An indoor robot's battery is loaded from below through a hole in its steel bottom plate. This part closes the hole and carries the battery.

1. The battery weighs 5.4 kg and stands on 110 × 156 mm. Its underside is flush with the plate's. Foam above presses it down lightly.
2. The hole is 113 × 159 mm. Around it the plate has four M4 threads at the corners of a 132 × 80 mm rectangle, centred on the hole, with the 132 across the hole's short side.
3. The plate's underside is 26 mm above the floor. Keep at least 18 mm clear, with nothing that catches on a door sill.
4. Design for three times the battery's weight, 160 N.
5. A technician removes it with a hand tool.
6. Yearly need: 3,000.

A flat plate is enough. Spanning the 132 mm between its screws, with 160 N spread over it, it sees 160 × 132 / 8 = 2,640 N mm on a modulus of 170 × 4² / 6 = 453 mm³, or 6 MPa. Strength would allow thinner sheet.

The screws set the thickness. Their heads must not hang down where a sill could catch them, so they are countersunk from below. An M4 countersink, 9 mm wide over a 4.5 mm hole, is 2.25 mm deep, and 4 mm of S235 leaves 1.75 mm above it. The underside then stands 22 mm above the floor.

The outline is 150 × 170 mm. It overlaps the hole by 18.5 mm on the sides with the screws and by 5.5 mm on the others. The corners have an 8 mm radius. It is laser-cut, drilled and countersunk in a jig, then powder coated.

The part in CadQuery (millimetres):

```python
"""Battery tray. z = 0 is its underside, 22 mm above the floor; x runs across the hole's short side."""

import cadquery as cq

TRAY = (150, 170, 4)
TRAY_SCREWS = (132, 80)

SUNK = {4: (4.5, 9), 5: (5.5, 11.2)}  # ISO 10642: hole and countersink

drilled = True

tray = (
    cq.Workplane("XY")
    .box(*TRAY, centered=(True, True, False))
    .edges("|Z")
    .fillet(8)
)
if drilled:
    hole, sink = SUNK[4]
    tray = (
        tray.faces("<Z")
        .workplane(origin=(0, 0, 0))
        .rarray(*TRAY_SCREWS, 2, 2)
        .cskHole(hole, sink, 90)
    )

result = tray
```
